- Houses the switchgear of a rail cart, on the outside of a girder in dusty halls.
- Datum: the centre of its back; x along the cart, y up.
- Five M10 bolts hold it on pads: at (±305, ±150) and, as the earth, at (−312, −43).
- A 570 × 330 mm panel stands on four spacers at (±272, ±150). Devices reach 149 mm from the back.
- Cables arrive from the −x side through two M25 and five M16 glands; a lead and an aerial leave at +x, M16 each.
- A filter fan needs a 92 mm square opening.
- A hinged door with a 12 mm wide foam gasket closes the front. Its hinges sit on the −x wall, 115 mm from the back.
- Room: 212 mm upward, and 215 mm outward including door and handles.
- 120 a year.

I fold the box from one blank of 2 mm DC01, cut by laser with all its holes. It is 700 × 400 mm, which leaves 63 mm beside the panel for glands and wiring. The 160 mm depth clears the tallest device by 11 mm and leaves 55 mm outside for door and handles.

The long walls end in 20 mm inward lips, which give the gasket a flat seat and stiffen the opening. The short walls stay plain, since lips there would stop the press brake's punch from getting in; separate strips, welded in later, seat the gasket there.

All corner seams are welded shut and dressed before powder coating, so dust can't enter at the corners.

The seven glands for the incoming cables have their holes in the end wall that faces these, 50 mm from the back. The fan's opening is in the opposite wall, with the holes for the lead and the aerial. The back has clearance holes for the five bolts, and holes for pressed-in spacers and an earth stud. Four holes in the −x wall, for clinch nuts, take the hinges' screws, because 2 mm sheet is too thin to tap.

The part in FreeCAD (millimetres):

```python
"""Control box."""

import FreeCAD as App
import Part
from FreeCAD import Vector

SIDES = (1, -1)
BOX_W, BOX_H, BOX_D, BOX_T, BOX_BEND_R, BOX_LIP, BOX_SEAM = 700, 400, 160, 2, 2, 20, 0.4
FRAME_EARTH = (-312, -43)  # a fifth pad, left bare, whose bolt earths the frame
BOX_BOLTS = (*((305 * a, 150 * b) for a in SIDES for b in SIDES), FRAME_EARTH)
HINGE_YS = (130, -130)
BOX_EDGE_R = BOX_BEND_R + BOX_T
HINGE_PITCH = 36
HINGE_WALL_Z = 115
HINGE_SCREW_YS = tuple(y + a * HINGE_PITCH / 2 for y in HINGE_YS for a in SIDES)
STANDOFFS = tuple((272 * a, 150 * b) for a in SIDES for b in SIDES)
GLAND_Z, EARTH_STUD, CLINCH_HOLE = 50, (-312, -125), 8.7
LARGE_GLANDS, SMALL_GLANDS, PENDANT_GLAND, ANTENNA_Y = (22, -22), (-97, 62, 97, -62, -132), -150, 140
FILTER_CUTOUT = 92
ALONG_X = App.Placement(Vector(), App.Rotation(Vector(1, 1, 1), 120))  # x to y, y to z, z to x
ALONG_Y = App.Placement(Vector(), App.Rotation(Vector(1, 0, 0), 90))


def rounded_bar(width, height, length, r, y=0):
    """A bar along z, centred on (0, y, 0), with its long edges rounded."""
    bar = Part.makeBox(width, height, length, Vector(-width / 2, y - height / 2, -length / 2))
    return bar.makeFillet(r, [e for e in bar.Edges if e.BoundBox.ZLength > length / 2])


def folded(width, depth, lip, length):
    """A length of the section of a tray, whose walls end in inward lips if lip is given."""
    height, t = depth * (1 if lip else 2), BOX_T
    outer = rounded_bar(width, height, length, BOX_BEND_R + t, height / 2)
    inner = rounded_bar(width - 2 * t, height - 2 * t, length, BOX_BEND_R, height / 2)
    opening = Part.makeBox(width - 2 * lip, height, length,
                           Vector(lip - width / 2, depth - t if lip else depth, -length / 2))
    return outer.cut(inner).cut(opening)


def tray(width, height, depth, lip):
    """Folded from one blank, with a lip on the long walls if lip is given.
    Seams and corner reliefs are welded shut and dressed before coating; the beads aren't drawn"""
    part = folded(height, depth, lip, width - 2 * (BOX_T + BOX_SEAM)).transformed(ALONG_X.toMatrix())
    for side in SIDES:  # corner reliefs
        part = part.cut(Part.makeBox(2 * BOX_EDGE_R, height, BOX_EDGE_R,
                                     Vector(side * width / 2 - BOX_EDGE_R, -height / 2, 0)))
    ends = folded(width, depth, 0, height - 2 * BOX_EDGE_R).transformed(ALONG_Y.toMatrix())
    walls = [Part.makeBox(BOX_T, height - 2 * BOX_T, depth - BOX_EDGE_R,
                          Vector(side * (width - BOX_T) / 2 - BOX_T / 2, BOX_T - height / 2, BOX_EDGE_R))
             for side in SIDES]
    return part.multiFuse([ends, *walls]).removeSplitter()


def filter_cutout(x, y, z):
    cutout = rounded_bar(FILTER_CUTOUT, FILTER_CUTOUT, BOX_T, 2).transformed(ALONG_X.toMatrix())
    return cutout.translated(Vector(x, y, z))


BACK_HOLES = ((11, BOX_BOLTS), (CLINCH_HOLE, STANDOFFS), (6, [EARTH_STUD]))
WALL_HOLES = ((-1, 25.5, LARGE_GLANDS, GLAND_Z), (-1, 16.5, SMALL_GLANDS, GLAND_Z), (1, 16.5, (PENDANT_GLAND, ANTENNA_Y), GLAND_Z),
              (-1, CLINCH_HOLE, HINGE_SCREW_YS, HINGE_WALL_Z))  # wall, diameter, heights, distance from the back


def make_control_box():
    box = tray(BOX_W, BOX_H, BOX_D, BOX_LIP)
    cuts = []
    for d, centres in BACK_HOLES:
        cuts += [Part.makeCylinder(d / 2, BOX_T, Vector(x, y, 0)) for x, y in centres]
    for side, d, heights, z in WALL_HOLES:
        cuts += [Part.makeCylinder(d / 2, BOX_T, Vector(side * BOX_W / 2, y, z), Vector(-side, 0, 0)) for y in heights]
    cuts.append(filter_cutout((BOX_W - BOX_T) / 2, 0, BOX_D / 2))
    return box.cut(cuts).removeSplitter()


result = make_control_box()
Part.show(result)
```
